Design the forked front link of a welding robot's forearm, 300 a year. Datum: roll axis, x from the elbow, y left, z up.

Root: gearbox output face at x 256, 100 mm spigot, eight M6 on 66, 5 mm dowel 42 above the axis. A 42 mm tube with the torch cable projects to x 286. A seal ring, 112 bore and 13 long, ends at x 261.5. Behind the root the forearm's housing, 152 across, ends at x 260. At roll zero a 5 mm key slips into a slot in each rim, from y −42, z −59 outward.

Tip: the wrist, 120 wide about y 11, swings about x 640, z 0. Either side sits a gearbox: 74 pilot, 93 flange, face 69 from y 11, six M4 on 85 at 54° steps, their gap toward its motor. The left flange also has six 6.5 mm holes on 85, evenly spaced from the line to its motor, for the screws of the keepers on the wrist's ear bearing; they must reach the wrist. At bend zero a 3 mm pin passes the right cheek into the wrist at x 687.6, z 22.2.

Two motors, 40 square and 96 long, lie crosswise at z 64: x 319 facing right, x 365 facing left. Their plug sockets stand 4 mm out below, between y −22 and 44. Plates 72 × 42 carry them, 59 from y 11, with M4 screws 56 apart. Belts need covers. A pan below takes M4 at x 399, y −27 and 49, z 37.

Peak torque: roll 200 N m, bend 44. Keep it light.

Light, hollow and open between the tips calls for a casting: A356, sand cast round one core, then milled and painted. A bolted frame would put joints where the gearboxes must stay in line.

The cheeks stand 125 mm apart, which gives the wrist 2.5 mm each side. Each has a web 8.5 mm thick, milled to 6.5 under the gearbox, and a raised rim about 6 mm wide, 77 from the middle. The belt runs within the rim's outline, and the rim takes its cover.

Roll torque loads the tips in opposite directions, with about 200 / 0.132 = 1,500 N each. At x 450 the cheek is over 100 mm high. There 1,500 × 190 over 8.5 × 100² / 6 gives 20 MPa, even without the rims.

The root closes into a box round the motors, above a window for the torch cable. The motors enter through openings in the cheeks. A 48 mm bore passes the tube, and the root's spigot takes the seal ring with a press of 0.08 mm.

The part in CadQuery (millimetres):

```python
"""Fork."""

import math
import cadquery as cq

FOREARM = 640
STOCK = 3
DRAFT = 1.5
LEAD = 0.5
COARSE = {3: 0.5, 4: 0.7, 5: 0.8, 6: 1, 8: 1.25, 10: 1.5, 12: 1.75}
CLEAR = {3: 3.4, 4: 4.5, 5: 5.5, 6: 6.6, 8: 9, 10: 11, 12: 13.5}
CENTRE = ((0, 0),)
ZERO_KEY = 5
WAYS = {"+X": (1, 0, 0), "-X": (-1, 0, 0), "+Y": (0, 1, 0), "-Y": (0, -1, 0), "+Z": (0, 0, 1), "-Z": (0, 0, -1)}


def facing(way, x=0.0, y=0.0, z=0.0):
    """The plane through a point that looks that way. Its own x is the link's x, or its y if it looks along x."""
    return cq.Plane((x, y, z), (0, 1, 0) if "X" in way else (1, 0, 0), WAYS[way])


def polar(r, angle):
    return r * math.cos(math.radians(angle)), r * math.sin(math.radians(angle))


def circle(d, count, start=0.0):
    return tuple(polar(d / 2, start + 360 * k / count) for k in range(count))


def grid(us, vs):
    return tuple((u, v) for u in us for v in vs)


def flipped(points):
    """A pattern as the mating face sees it."""
    return tuple((u, -v) for u, v in points)


def box_corners(u0, u1, v0, v1, r):
    return (u0, v0, r), (u1, v0, r), (u1, v1, r), (u0, v1, r)


def swung(corners, angle):
    """Corners turned about the origin."""
    c, s = polar(1, angle)
    return tuple((c * u - s * v, s * u + c * v, *r) for u, v, *r in corners)


def outline(plane, corners, grow=0.0):
    """A flat outline through corners (u, v) or (u, v, radius), moved out by grow."""
    points = [cq.Vector(c[0], c[1], 0) for c in corners]
    sense = math.copysign(1, sum(a.cross(b).z for a, b in zip(points, points[1:] + points[:1])))
    bends = []
    for k, corner in enumerate(corners):
        a, b = (points[k] - points[k - 1]).normalized(), (points[(k + 1) % len(points)] - points[k]).normalized()
        turn = math.atan2(a.cross(b).z, a.dot(b))
        out = cq.Vector(a.y + b.y, -a.x - b.x, 0).normalized() * sense
        at = points[k] + out * (grow / math.cos(turn / 2))
        r = max(corner[2] + grow * sense * math.copysign(1, turn), 1) if len(corner) > 2 else 0
        reach = r * abs(math.tan(turn / 2))
        bends.append((at - a * reach, at + (b - a) * (r * math.tan(abs(turn) / 4) / (2 * math.cos(turn / 2))), at + b * reach))
    sketch = cq.Workplane(plane).moveTo(bends[-1][2].x, bends[-1][2].y)
    for start, middle, end in bends:
        sketch = sketch.lineTo(start.x, start.y)
        if (start - end).Length > 1e-6:
            sketch = sketch.threePointArc((middle.x, middle.y), (end.x, end.y))
    return sketch.close()


def prism(plane, corners, height, grow=0.0, taper=0.0, edge=0.0):
    """An outline drawn out of its plane, with draft, and rounded at its far end."""
    body = outline(plane, corners, grow).extrude(height, taper=taper)
    if edge:
        body = body.faces(cq.selectors.DirectionMinMaxSelector(plane.zDir, True)).edges().fillet(edge)
    return body


def turned(profile, plane, points=CENTRE):
    """Solids of revolution about the plane's normal, one at each point. profile: (diameter, height)."""
    body = cq.Workplane("XZ").polyline([(d / 2, h) for d, h in profile]).close().revolve(360, (0, 0), (0, 1)).val()
    return cq.Workplane(plane).pushPoints(points).eachpoint(lambda loc: body.moved(loc), True).combine()


def rod(plane, d, low, high, d_high=None, points=CENTRE):
    return turned([(0, low), (d, low), (d_high or d, high), (0, high)], plane, points)


def seat(plane, d, depth=0, stock=STOCK + 1, inner=0, fit=False):
    """A round machined face or bore: from stock above the plane to depth below it, outside inner. fit: with a lead-in."""
    wall = [(d, -LEAD), (d + 2 * LEAD, 0)] if fit else [(d, stock)]
    return turned([(inner, -depth), (d, -depth), *wall, (inner, 0 if fit else stock)], plane)


def pocket(plane, corners, depth=0, stock=STOCK + 1, grow=0):
    """A machined flat or pocket inside corners (u, v, radius), moved out by grow."""
    floor = cq.Plane(plane.toWorldCoords((0, 0, -depth)), plane.xDir, plane.zDir)
    return prism(floor, corners, depth + stock, grow)


def drilled(plane, points, d, depth, core=(), stock=0):
    """Drilled holes. core: the size and depth of a smaller drill that goes deeper. stock: what stands above the plane."""
    drill, shoulder = core or (d, depth)
    profile = [(0, -shoulder - 0.3 * drill), (drill, -shoulder)]
    if core:
        profile += [(drill, -depth), (d, -depth)]
    return turned(profile + [(d, stock), (0, stock)], plane, points)


def tapped(plane, points, size, depth, through=False):
    pitch = COARSE[size]
    core = round(size - pitch + 0.01, 1)
    if through:
        return drilled(plane, points, size, depth + 2 * pitch, (core, depth + 4 * pitch))
    return drilled(plane, points, size, depth, (core, depth + 3 * pitch))


def reamed(plane, points, d, depth, through=False):
    if through:
        return drilled(plane, points, d, depth + 1, (d - 0.2, depth + 2))
    return drilled(plane, points, d, depth, (d - 0.2, depth + 1.5))


def clearance(plane, points, size, depth):
    return drilled(plane, points, CLEAR[size], depth + 1)


def zero_slot(plane, r, angle, depth):
    """The slot for the key, from the radius r outward."""
    return pocket(plane, swung(box_corners(r, r + 9, -ZERO_KEY / 2, ZERO_KEY / 2, 2), angle), depth, 0)


WRIST_SOCKET = (10, 4)
PILOT_ROOM = 0.08  # E7 round the roll gearbox's output, so that output and dowel go in together
ROLL_OUTPUT = (100, 20)
ROLL_OUTPUT_BOLTS = circle(66, 8, 22.5)
ROLL_DOWEL = (polar(42, 90), 5)
SMALL_FLANGE = (93, 6)
SMALL_BODY = (74, 15)
SMALL_CIRCLE = 85
SMALL_BOLTS = tuple(polar(SMALL_CIRCLE / 2, 45 + 54 * k) for k in range(6))  # the belt leaves between the first and the last
ACCESS_HOLES, ACCESS_D = circle(SMALL_CIRCLE, 6), 6.5  # the screws of the ear bearing's keepers go in through these
BARREL_R = 76
BARREL_FRONT = 260
ROLL_MOUNT = 236
ROLL_ZERO = (BARREL_R - 3.5, 235)  # radius and angle of the key's slots
TIP_R, FORK_MID, FORK_BACK, FORK_FLOOR = 57, 11, BARREL_FRONT + 1.5, 272  # the cheeks lie evenly about FORK_MID
CHEEK_GAP = 62.5
BELT_FLOOR = 69
CHEEK_RIM = 77
MOTOR_SEAT = 59
RIM_W = 6
CHEEK = ((268, 4, 14), (268, 101, 36), (398, 101, 120), (707, 46, TIP_R), (682, -74, TIP_R), (405, -3, 140), (330, 4, 60))
CHEEK_LUGS = (box_corners(480, 503, -34, -14, 5), box_corners(464, 486, 74, 93, 5))  # the casting is gripped by these
NECK_ROWS = [(FORK_BACK - STOCK, -76, 76, -76, 76, 2), (278, -76, 76, -77, 75, 2.1), (304, -60, 76, -82, 66, 3), (330, -41, 72, -85, 62, 4.2), (366, -22, 64, -85, 62, 5.5), (412, -6, 50, -84, 61, 6), (432, 0, 40, -82, 59, 6)]
COVER_BOLTS = ((308, 93), (408, 90), (508, 74), (603, 57), (689.5, -11), (585, -41), (485, -16), (385, 7), (276, 24))
COVER_POST = (541, 23)
WRIST_MOTOR_Z, BEND_MOTOR_X, TWIST_MOTOR_X = 64, 319, 365
MOTOR_PLATE_BOLTS = grid((-28, 28), (0,))
MOTOR_LIFT = WRIST_SOCKET[1]  # a motor passes its window this much higher than it sits, which clears its sockets
CEILING = 37
PAN_BOLTS = grid((399,), (FORK_MID - 38, FORK_MID + 38))
TIP_MARKS = grid((FORK_MID - 70, FORK_MID + 70), (-4, 22))  # two sighting dimples in the tip of each cheek
ROLL_OUT = ROLL_MOUNT + ROLL_OUTPUT[1]
FORK_BORE, FORK_SPOT = 48, 78
TRACK_BORE = 112
TRACK_PRESS = 0.08
BEND_ZERO = (polar(52.5, 25), 3)  # from the wrist's axis, and the pin; under the right cover


def cheek_plane(side, out, x=0.0, z=0.0):
    """Looks out of the right (-1) or left (1) cheek, so far from the fork's middle."""
    return facing("+Y" if side > 0 else "-Y", x, FORK_MID + side * out, z)


def seen(side, points):
    """Side-view points (x, z, ...) as the plane of that cheek has them."""
    return tuple((p[0], -side * p[1], *p[2:]) for p in points)


def cover_bolts(side):
    return seen(side, (*COVER_BOLTS, COVER_POST) if side < 0 else COVER_BOLTS)


def belt_angle(motor_x):
    return math.degrees(math.atan2(WRIST_MOTOR_Z, motor_x - FOREARM))


def small_reducer_at(side, motor_x):
    """The reducer's seat looks out of the cheek, and the gap between the screws toward the motor."""
    u, v = polar(1, belt_angle(motor_x))
    return cq.Plane((FOREARM, FORK_MID + side * BELT_FLOOR, 0), (u, 0, v), (0, side, 0))


def cheek_cuts(side, name, motor_x):
    tip, motor = small_reducer_at(side, motor_x), cheek_plane(side, MOTOR_SEAT, motor_x, WRIST_MOTOR_Z)
    return {
        f"{name} rim": pocket(cheek_plane(side, CHEEK_RIM), seen(side, CHEEK), stock=12, grow=0.5),
        f"{name} cover holes": tapped(cheek_plane(side, CHEEK_RIM), cover_bolts(side), 3, 8),
        f"{name} reducer face": seat(tip, SMALL_FLANGE[0] + 1, stock=CHEEK_RIM - BELT_FLOOR),
        f"{name} reducer pilot": seat(tip, SMALL_BODY[0], 8, 0, fit=True),
        f"{name} reducer holes": tapped(tip, SMALL_BOLTS, 4, 7, True),
        f"{name} motor seat": pocket(motor, box_corners(-38, 38, -22, 22, 5), stock=CHEEK_RIM - MOTOR_SEAT),
        f"{name} motor window": pocket(motor, seen(side, box_corners(-22.5, 22.5, -21, 21 + MOTOR_LIFT, 4.5)), 11, CHEEK_RIM - MOTOR_SEAT),
        f"{name} motor plate holes": tapped(motor, MOTOR_PLATE_BOLTS, 4, 10, True),
    }


FORK_CUTS = {
    "Root face": seat(facing("-X", FORK_BACK), 160, stock=13, inner=TRACK_BORE + TRACK_PRESS),
    "Roll zero slot": zero_slot(facing("-X", FORK_BACK), ROLL_ZERO[0], -ROLL_ZERO[1], 5),
    "Spigot face": seat(facing("-X", ROLL_OUT - 4), 134),
    "Output pilot": seat(facing("-X", ROLL_OUT - 4), ROLL_OUTPUT[0] + PILOT_ROOM, 4, 0, fit=True),
    "Cable bore": seat(facing("-X", ROLL_OUT), FORK_BORE, FORK_FLOOR - ROLL_OUT + 4, 0),
    "Output holes": clearance(facing("-X", ROLL_OUT), ROLL_OUTPUT_BOLTS, 6, FORK_FLOOR - ROLL_OUT + 2),
    "Output dowel": reamed(facing("-X", ROLL_OUT), flipped([ROLL_DOWEL[0]]), ROLL_DOWEL[1], 8),
    **cheek_cuts(-1, "Right", BEND_MOTOR_X),
    **cheek_cuts(1, "Left", TWIST_MOTOR_X),
    "Bend zero hole": reamed(cheek_plane(-1, CHEEK_RIM, FOREARM), [BEND_ZERO[0]], BEND_ZERO[1], CHEEK_RIM - CHEEK_GAP, True),
    "Access holes": drilled(small_reducer_at(1, TWIST_MOTOR_X), ACCESS_HOLES, ACCESS_D, BELT_FLOOR - CHEEK_GAP + 1),
    "Pan holes": tapped(facing("-Z", z=CEILING), flipped(PAN_BOLTS), 4, 10),
    "Tip marks": drilled(facing("+X", FOREARM + TIP_R - 5), TIP_MARKS, 3, 1, stock=5),
}


def section(x, y0, y1, z0, z1, n, slope):
    """The outline across X at x. n: 2 is an ellipse, 6 nearly square. Both halves lean in from the middle, for draft."""
    y, half, edges = (y0 + y1) / 2, (y1 - y0) / 2, []
    for high in (z1, z0):
        lean = min(slope * abs(high), 0.6 * half)
        turns = [k * math.pi / 200 for k in range(201)]
        rise = [abs(math.sin(t)) ** (2 / n) if 0 < k < 200 else 0 for k, t in enumerate(turns)]
        across = [math.copysign(abs(math.cos(t)) ** (2 / n), math.cos(t)) for t in turns]
        fine = [cq.Vector(x, y + (half - lean * r) * u, high * r) for u, r in zip(across, rise)]
        run = [0]
        for a, b in zip(fine, fine[1:]):
            run.append(run[-1] + (b - a).Length)
        points = [fine[0]]
        for k in range(1, 12):
            s = run[-1] * k / 12
            i = sum(r <= s for r in run) - 1
            points.append(fine[i] + (fine[i + 1] - fine[i]) * ((s - run[i]) / (run[i + 1] - run[i])))
        points.append(fine[-1])
        ways = [cq.Vector(0, -lean, way * high).normalized() * (run[-1] / 12) for way in (1, -1)]
        edges.append(cq.Edge.makeSpline(points, tangents=ways, parameters=list(range(13)), scale=False))
    return cq.Wire.assembleEdges(edges)


def even(rows, count):
    """Rows at even steps, on curves that pass through the given ones and never overshoot them."""
    steps = [math.hypot(b[0] - a[0], max(abs(v - u) for u, v in zip(a[1:5], b[1:5]))) for a, b in zip(rows, rows[1:])]
    rates = [[(v - u) / h for u, v in zip(a, b)] for a, b, h in zip(rows, rows[1:], steps)]
    slopes = [rates[0], *([2 * p * q / (p + q) if p * q > 0 else 0 for p, q in zip(a, b)] for a, b in zip(rates, rates[1:])), rates[-1]]
    out = []
    for i in range(count):
        s, k = i * sum(steps) / (count - 1), 0
        while k < len(steps) - 1 and s > steps[k]:
            s, k = s - steps[k], k + 1
        t, h = s / steps[k], steps[k]
        out.append([(1 + 2 * t) * (1 - t) ** 2 * a + t * (1 - t) ** 2 * h * p + t * t * (3 - 2 * t) * b + t * t * (t - 1) * h * q
                    for a, b, p, q in zip(rows[k], rows[k + 1], slopes[k], slopes[k + 1])])
    return out


FORWARD = cq.Plane.named("XZ")


def lofted(rows, at, count=14):
    """A smooth body through rows."""
    rows = even(rows, count)
    near = [(rows[max(k - 1, 0)], rows[min(k + 1, count - 1)]) for k in range(count)]
    steep = [min(math.hypot(1, max(abs(b[1] - a[1]), abs(b[2] - a[2])) / (b[0] - a[0])), 4) for a, b in near]
    wires = [section(*r, math.tan(math.radians(DRAFT)) * s).moved(cq.Location(at)) for r, s in zip(rows, steep)]
    return cq.Workplane(obj=cq.Solid.makeLoft(wires))


def drafted(corners, right, left, taper=DRAFT, edge=0.0):
    """A side view (x, z) drawn from the parting at y = 0 out to y = right and y = left."""
    return prism(facing("-Y"), corners, -right, taper=taper, edge=edge).union(
        prism(facing("+Y"), seen(1, corners), left, taper=taper, edge=edge)
    )


def belt_room(side):
    """The hollow of a cheek, round the bosses of the cover screws."""
    mouth = facing("-Y" if side > 0 else "+Y", y=FORK_MID + side * (BELT_FLOOR + 22))
    bosses = rod(cheek_plane(side, BELT_FLOOR + 2), 12.6, -1, 21, 11, cover_bolts(side))
    return prism(mouth, seen(-side, CHEEK), 20, -RIM_W - 0.9, 2).cut(bosses)


def fork_skin():
    skin = (
        drafted(CHEEK, FORK_MID - CHEEK_RIM - 2, FORK_MID + CHEEK_RIM + 2, taper=1)
        .union(lofted(NECK_ROWS, FORWARD, count=30))
        .union(rod(facing("-X", ROLL_OUT - 4), TRACK_BORE + 2 * STOCK, -10, 2))
    )
    for lug in CHEEK_LUGS:
        skin = skin.union(drafted(lug, FORK_MID - CHEEK_RIM + 2, FORK_MID + CHEEK_RIM - 2, taper=1, edge=1.5))
    return skin.cut(belt_room(-1)).cut(belt_room(1))


def fork_room():
    """The gap between the cheeks, the window of the torch cable and the motor room."""
    right, left = FORK_MID - CHEEK_GAP, FORK_MID + CHEEK_GAP
    mouths = ((FORK_FLOOR + 2, -41, 47, -54), (330, -39, 58, -66), (452, right + 0.5, left - 0.5, -100))
    window = cq.Solid.makeLoft(
        [outline(facing("+X", x), ((y0, z0, 26), (y1, z0, 26), (y1, CEILING, 3), (y0, CEILING, 3))).val() for x, y0, y1, z0 in mouths],
        True,
    )
    half = ((286, 10 - MOTOR_SEAT, 5), (408, 10 - MOTOR_SEAT, 5), (395, 34 - MOTOR_SEAT, 20))
    return (
        prism(facing("+Z", z=-110), ((402, right, 45), (740, right), (740, left), (402, left, 45)), 240)
        .union(cq.Workplane(obj=window))
        .cut(rod(facing("+X"), FORK_SPOT - 2, FORK_FLOOR - 2, FORK_FLOOR + 3))
        .union(prism(facing("+Z", 0, FORK_MID, 42), half + seen(1, half)[::-1], 50))
        .cut(rod(facing("+Z", z=CEILING), 12, 0, 16, points=PAN_BOLTS))
        .union(prism(facing("+Z", z=30), ((297, -28, 8), (386, -28, 8), (386, 50, 8), (324, 50, 40), (297, 44.5, 8)), 15))
        .union(rod(facing("+X"), FORK_BORE - 6, ROLL_OUT - 45, FORK_FLOOR + 6))
        .union(rod(cheek_plane(1, 0, FOREARM), SMALL_BODY[0] - 6, -CHEEK_RIM - 20, CHEEK_RIM + 20))
    )


fork = fork_skin().cut(fork_room())
for tool in FORK_CUTS.values():
    fork = fork.cut(tool)
fork = fork.cut(rod(facing("+X"), FORK_SPOT, FORK_FLOOR, FORK_FLOOR + 8))

result = fork
```
